- Closes either end of the hollow, T-shaped body of a caravan trolley and keeps rain and jets (IP65) off the electronics. Outdoors all year.
- Datum: x outward from the gasket's outer face, y from the middle, z from the ground.
- Body outline: ±46 mm from z 32, ±43 above z 118, wings ±92 from z 145; top at z 172 over y ±44, falling in an arc to z 150.5 at the wings' tips. Open above z 160 over y ±41, between two lips; a slot under each lip reaches y ±47.3, from z 160 to 165.1.
- Foam gasket, 2 mm thick, to be squeezed to 1.3.
- The body has ports for 4.2 mm tapping screws at y ±55, z 156.5 and y 0, z 43.5. Heads are 8 mm, seal washers 9 mm.
- A tray inside ends at x -0.3, z 83 to 84.5, and must not slide out.
- A flat panel, 75 x 56 mm, is glued on. A notch in the middle of its top edge, 23 mm wide and 39.5 mm deep, goes round a boss on the cap. Controls sit at y ±22, z 113, with nuts 14 mm across flats behind it. Front and rear carry different controls.
- Room: 48 mm outward. At the sides, a cover stands at y ±47 up to z 109, and the tracks start at y ±54.5 and reach z 134.
- 4,000 a year.

The cap lives in sun and rain, so it is moulded in ASA. At 4,000 a year one mould pays best if it serves both ends, so the cap has two equal 18.5 mm openings behind the panel, and the panel decides which are used. They clear a 14 mm nut, which is 16.2 mm over its corners.

The outline follows the body, 0.5 mm proud, with 3 mm walls and 1.5 degrees of draft, and ends in a shallow spherical nose 38 mm out. Only two curved shoulders stand out further at the sides, to y ±50.5 at z 121 to 128.5, which leaves 4 mm to the tracks. The panel's bed leans back by about 11 degrees.

Three round stops, 1.3 mm long, meet the body at the screws and set the gasket's squeeze, however hard the screws are driven. The screws sit in 10 mm wells on a 3 mm floor, where the washers seal. Two ribs inside stand behind the tray. The brow over the deck would be a solid block 10 mm deep, so five pockets bring it down to 3 mm walls.

The model, in CadQuery:

```python
"""End cap."""

import cadquery as cq
from math import asin, cos, degrees, radians, sin, tan

SIDES = (-1, 1)
CLEAR = {3: 3.4, 4: 4.5, 5: 5.5, 6: 6.6, 8: 8.4}
BODY_L = 290
BODY_FLOOR = 32
BODY_TOP = 172
TRUNK_Y, TRUNK_CORNER, NECK_Y, LEDGE_Z = 46, 5, 43, (113, 118)
WING_Y = 92
WING_UNDER = 145
WING_EDGE = 150.5
WING_FLAT = 44
WING_R = ((WING_Y - WING_FLAT) ** 2 + (BODY_TOP - WING_EDGE) ** 2) / (2 * (BODY_TOP - WING_EDGE))
DECK_Z = 160
LIP_SLOT_Y = 47.3
PORTS = ((-55, 156.5), (55, 156.5), (0, 43.5))
TRAY_Z = 83
GASKET_FITTED = 1.3
CAP_STOP_D = 7.5
SEAL_RIB = 2
CAP_WALL, CAP_PROUD, CAP_DRAFT = 3, 0.5, 1.5
NOSE_X, NOSE_Z, NOSE_R = 38, 92, 190
RECESS_Y, BROW_X, BROW_Z = 39, 10, 170
PANEL_TOP, PANEL_FOOT = (21, 157), (32, 99)
NOSE_BOSS_X, NOSE_BOSS_R = 16.5, 12
CONTROL_Y, CONTROL_UP, CONTROL_HOLE = 22, 15, 18.5
CONTROL_Z = PANEL_FOOT[1] + CONTROL_UP - 1
GROOVES = ((86, 74), (76, 72), (66, 68))
BROW_POCKETS, BROW_PITCH = 5, 16
BROW_POCKET = (BROW_X - CAP_WALL, BROW_PITCH - CAP_WALL, 6.5)
BROW_POCKET_Z = DECK_Z + 0.5 + BROW_POCKET[2] / 2
WELL_D, WELL_BOSS = 10, 14.4
SHOULDER_Z, SHOULDER_R, SHOULDER_T = 121, 7.5, 2.4
TRAY_SIZE = (BODY_L + 2, 85, 1.52)


def drafted(outline, length, taper):
    """The outlines on a YZ workplane drawn out along x with sharp corners, narrowing by the taper."""
    shift = cq.Location(cq.Vector(length, 0, 0))
    grow = -length * tan(radians(taper))
    solids = [
        cq.Solid.makeLoft([wire, wire.offset2D(grow, "intersection")[0].moved(shift)], True)
        for wire in outline.vals()
    ]
    return outline.newObject(solids).combine()


def drafted_pins(x, points, diameter, length, taper):
    """Round pins along x from the given points (y, z), narrowing by the taper."""
    pin = cq.Solid.makeCone(diameter / 2, diameter / 2 - length * tan(radians(taper)), length)
    return (
        cq.Workplane("YZ", origin=(x, 0, 0))
        .pushPoints(points)
        .eachpoint(lambda loc: pin.moved(loc), True)
        .combine()
    )


def nose_ball(inset=0):
    """The sphere of the nose, with its seam at the back."""
    plane = cq.Plane((NOSE_X - NOSE_R, 0, NOSE_Z), (-1, 0, 0), (0, 0, 1))
    return cq.Workplane(plane).sphere(NOSE_R - inset)


def wing_point(angle, grow=0):
    """The point (y, z) of the wing's skin at an angle from the top."""
    return WING_FLAT + (WING_R + grow) * sin(radians(angle)), BODY_TOP - WING_R + (WING_R + grow) * cos(radians(angle))


def wing_at(y, grow=0):
    return wing_point(degrees(asin((y - WING_FLAT) / (WING_R + grow))), grow)


def body_envelope(grow=0):
    """The T-shaped outline of the centre body, grown all round."""
    low, under, g = BODY_FLOOR - grow, WING_UNDER - grow, 0.4 * grow
    tip, crown = wing_at(WING_Y + grow, grow), wing_point(0, grow)
    middle = wing_at((WING_FLAT + WING_Y) / 2, grow)
    side = [
        (TRUNK_Y - TRUNK_CORNER + g, low),
        (TRUNK_Y + grow, BODY_FLOOR + TRUNK_CORNER - g),
        (TRUNK_Y + grow, LEDGE_Z[0] + g),
        (NECK_Y + grow, LEDGE_Z[1] + g),
        (NECK_Y + grow, under),
        (tip[0], under),
        tip,
    ]
    return (
        cq.Workplane("YZ")
        .polyline(side)
        .threePointArc(middle, crown)
        .lineTo(-crown[0], crown[1])
        .threePointArc((-middle[0], middle[1]), (-tip[0], tip[1]))
        .polyline([(-y, z) for y, z in reversed(side[:-1])], includeCurrent=True)
        .close()
    )


def cap_block(inset=0):
    """The end cap before hollowing, or the same less a wall: the body's outline, drawn out to a spherical nose."""
    return drafted(body_envelope(CAP_PROUD - inset), NOSE_X + 1, CAP_DRAFT).intersect(nose_ball(inset))


def cap_recess(grow=0):
    """What is taken from the cap's middle: the brow, the ledge, the panel's bed and the lip under it; the nose's boss stays."""
    far, high, slope = NOSE_X + 8, BODY_TOP + 8, tan(radians(CAP_DRAFT))
    ledge = lambda x: (x, PANEL_TOP[1] - grow + (PANEL_TOP[0] - x) * slope)
    brow = BROW_Z if not grow else DECK_Z + 0.5 - grow
    foot = (PANEL_FOOT[0] - 0.9 * grow, PANEL_FOOT[1] - 0.8 * grow)
    above_ledge = (
        cq.Workplane("XZ")
        .polyline([ledge(0), ledge(far), (far, high + 1), (0, high + 1)])
        .close()
        .extrude(NOSE_BOSS_R + 1, both=True)
    )
    boss = (
        cq.Workplane(cq.Plane((NOSE_BOSS_X, 0, PANEL_FOOT[1]), (-1, 0, 0), (0, 0, 1)))
        .circle(NOSE_BOSS_R - grow)
        .extrude(high - PANEL_FOOT[1])
        .cut(above_ledge)
    )
    near, wide = RECESS_Y + grow, RECESS_Y + grow + far * slope
    width = (
        cq.Workplane("XY")
        .polyline([(-3, -near), (far + 1, -wide), (far + 1, wide), (-3, near)])
        .close()
        .extrude(high + 1)
    )
    return (
        cq.Workplane("XZ")
        .polyline([
            (-2, high),
            (-2, brow + 2 * slope),
            (BROW_X - grow, brow - BROW_X * slope),
            ledge(BROW_X - grow),
            ledge(PANEL_TOP[0] - 0.9 * grow),
            foot,
            (far, foot[1] - 0.7 * (far - foot[0])),
            (far, high),
        ])
        .close()
        .extrude(WING_Y, both=True)
        .intersect(width)
        .cut(boss)
    )


def cap_room(inset=CAP_WALL):
    return cap_block(inset).cut(cap_recess(inset))


blank = cap_block().faces("%SPHERE").edges().fillet(1.5)

fittings = drafted_pins(0, PORTS, WELL_BOSS, NOSE_X, -1)
# Stops for the tray
tray_stops = (
    cq.Workplane("YZ")
    .pushPoints([(side * (TRUNK_Y - 5), TRAY_Z + TRAY_SIZE[2] / 2) for side in SIDES])
    .rect(10, 1.6)
)
# Ribs that press the gasket round the end of the slot under each lip
lip_ribs = (
    cq.Workplane("YZ")
    .pushPoints([(side * (RECESS_Y + LIP_SLOT_Y + SEAL_RIB + 2) / 2, DECK_Z - CAP_WALL / 2) for side in SIDES])
    .rect(LIP_SLOT_Y + SEAL_RIB - RECESS_Y - 2, SEAL_RIB)
)
end_ribs = (
    cq.Workplane("YZ")
    .pushPoints([(side * (LIP_SLOT_Y + SEAL_RIB / 2), DECK_Z - 1 + (BODY_TOP - DECK_Z) / 2) for side in SIDES])
    .rect(SEAL_RIB, BODY_TOP - DECK_Z)
)
for outline in (tray_stops, lip_ribs, end_ribs):
    fittings = fittings.union(drafted(outline, NOSE_X, -0.6))

room = cap_room().cut(fittings)

grooves = cq.Workplane("YZ")
flare = 2 * 10 * tan(radians(3))
for z, length in GROOVES:
    grooves = grooves.union(
        cq.Workplane("YZ", origin=(NOSE_X - 9, 0, z))
        .slot2D(length, 2.8)
        .workplane(offset=10)
        .slot2D(length + flare, 2.8 + flare)
        .loft(ruled=True)
    )
grooves = grooves.cut(nose_ball(1.3))

root, inner = NECK_Y - 1.5, SHOULDER_R - SHOULDER_T
diagonal = cos(radians(45))
shoulder = (
    cq.Workplane("YZ")
    .moveTo(NECK_Y + inner, SHOULDER_Z)
    .lineTo(NECK_Y + SHOULDER_R, SHOULDER_Z)
    .threePointArc(
        (NECK_Y + SHOULDER_R * diagonal, SHOULDER_Z + SHOULDER_R * diagonal),
        (NECK_Y, SHOULDER_Z + SHOULDER_R),
    )
    .lineTo(root, SHOULDER_Z + SHOULDER_R)
    .lineTo(root, SHOULDER_Z + inner)
    .lineTo(NECK_Y, SHOULDER_Z + inner)
    .threePointArc(
        (NECK_Y + inner * diagonal, SHOULDER_Z + inner * diagonal),
        (NECK_Y + inner, SHOULDER_Z),
    )
    .close()
)
shoulders = drafted(shoulder, NOSE_X, 0.6).mirror("XZ", union=True).intersect(nose_ball(2))

cap = blank.union(shoulders).cut(cap_recess()).cut(room).cut(grooves)
# Screw wells
cap = cap.cut(drafted_pins(CAP_WALL, PORTS, WELL_D, NOSE_X, -1))
# Stops that set the gasket's squeeze
cap = cap.union(cq.Workplane("YZ").pushPoints(PORTS).circle(CAP_STOP_D / 2).extrude(-GASKET_FITTED))
cap = cap.cut(cq.Workplane("YZ").pushPoints(PORTS).circle(CLEAR[4] / 2).extrude(CAP_WALL, both=True))
# Pockets in the brow, which face the deck
pockets = (
    cq.Workplane("YZ", origin=(0, 0, BROW_POCKET_Z))
    .rarray(BROW_PITCH, 1, BROW_POCKETS, 1)
    .rect(BROW_POCKET[1] - 2, BROW_POCKET[2] - 2)
    .offset2D(1)
)
cap = cap.cut(drafted(pockets, BROW_POCKET[0], CAP_DRAFT))
# Openings behind the panel
controls = [(side * CONTROL_Y, CONTROL_Z) for side in SIDES]
cap = cap.cut(drafted_pins(PANEL_TOP[0], controls, CONTROL_HOLE, NOSE_X - PANEL_TOP[0], -CAP_DRAFT))

result = cap
```
